A robot joint's brake stops a star wheel, and this hub joins that wheel to the motor shaft through a slipping clutch.

Shaft seat: Ø22.04, hollow (Ø18), 13 mm long. Datum is the hub's end toward the motor. In order from there come:

- a 1.2 mm circlip for Ø30, groove Ø29
- a wave spring, 350 N at 2.8 mm
- a 1 mm pressure washer, which must turn with the hub
- a lining, Ø40 × 0.6
- the star wheel, 1.5 mm, bore 30, three spokes out to Ø56
- a second lining, then a firm backing for it
- an encoder disc, Ø48 × 1.4, bore 28, glued on, flush with the far end.

The clutch slips at 4.3 N·m, 4.9 at most, and the hub must never slip on the shaft. A brake pin moves outside 26 mm radius. Service needs a way to pull the hub off. 9,000 a year.

C45 steel, turned from bar, carries the spring's load and a press fit. Two flats are milled, the bore is ground and the hub is blackened.

The Ø22 bore is 0.02 mm a side smaller than the shaft. With walls of 2 and 3.9 mm that gives about 0.02 × 205,000 / (11² × (1/2 + 1/3.9)) = 45 MPa, enough to hold several times 4.9 N·m.

The sleeve is Ø29.8, so the Ø30 parts turn freely on it. The circlip's groove starts 1.5 mm from the end, and the spring's 350 N bears on its edge with roughly 12 MPa.

The flats are 28.2 mm apart and 6.8 mm long. They end just past the pressure washer, which they turn, so only the linings rub.

A Ø47 flange, 2.4 mm thick, backs the second lining and the encoder disc. It stands out past the linings, so a puller's claws reach it between the spokes. It stays 2.5 mm clear of the brake pin.

CAD program (OpenSCAD, mm):

```openscad
// Large brake hub.

$fn = 96;

BOND = 0.05;  // glue line between machined faces
HUB_LENGTH = 13;
DISC_SEAT = 11.6;
HUB_FLAT = 0.8;
// the slip clutch on that hub
WAVE_FITTED = 2.8;
PRESSURE_WASHER = 1;
LINING = 0.6;
STAR = 1.5;
WAVE_AT = 2.7;  // this and the next three from the hub's end
WASHER_AT = WAVE_AT + WAVE_FITTED;
STAR_AT = WASHER_AT + PRESSURE_WASHER + LINING;
HUB_FLANGE_AT = STAR_AT + STAR + LINING;

hub_seat = 22;
star_bore = 30;
clip_groove = [29, 1.2];  // for the clutch's lugless circlip: diameter, ring thickness
disc = 48;
hub_r = star_bore / 2 - 0.1;

HUB_FLAT_LENGTH = STAR_AT - LINING / 2;
edge = 0.3;  // chamfer
eps = 0.01;

// Its flange backs the lining and the code disc, and stands out between the spokes for the claws of a puller.
module brake_hub_section() {
    bore = hub_seat / 2;
    low = WAVE_AT - clip_groove[1];
    high = WAVE_AT + 0.1;
    groove = clip_groove[0] / 2;
    flange = disc / 2 - 0.5;
    spigot = star_bore / 2 - 1 - BOND;

    polygon([
        [bore, edge],
        [bore + edge, 0],
        [hub_r - edge, 0],
        [hub_r, edge],
        [hub_r, low],
        [groove, low],
        [groove, high],
        [hub_r, high],
        [hub_r, HUB_FLANGE_AT],
        [flange - edge, HUB_FLANGE_AT],
        [flange, HUB_FLANGE_AT + edge],
        [flange, DISC_SEAT - edge],
        [flange - edge, DISC_SEAT],
        [spigot, DISC_SEAT],
        [spigot, HUB_LENGTH - edge],
        [spigot - edge, HUB_LENGTH],
        [bore + edge, HUB_LENGTH],
        [bore, HUB_LENGTH - edge]
    ]);
}

difference() {
    rotate_extrude() brake_hub_section();
    for (a = [0, 180])
        rotate([0, 0, a])
            translate([hub_r - HUB_FLAT, -star_bore / 2, -eps])
                cube([2 * HUB_FLAT, star_bore, HUB_FLAT_LENGTH + eps]);
}
```
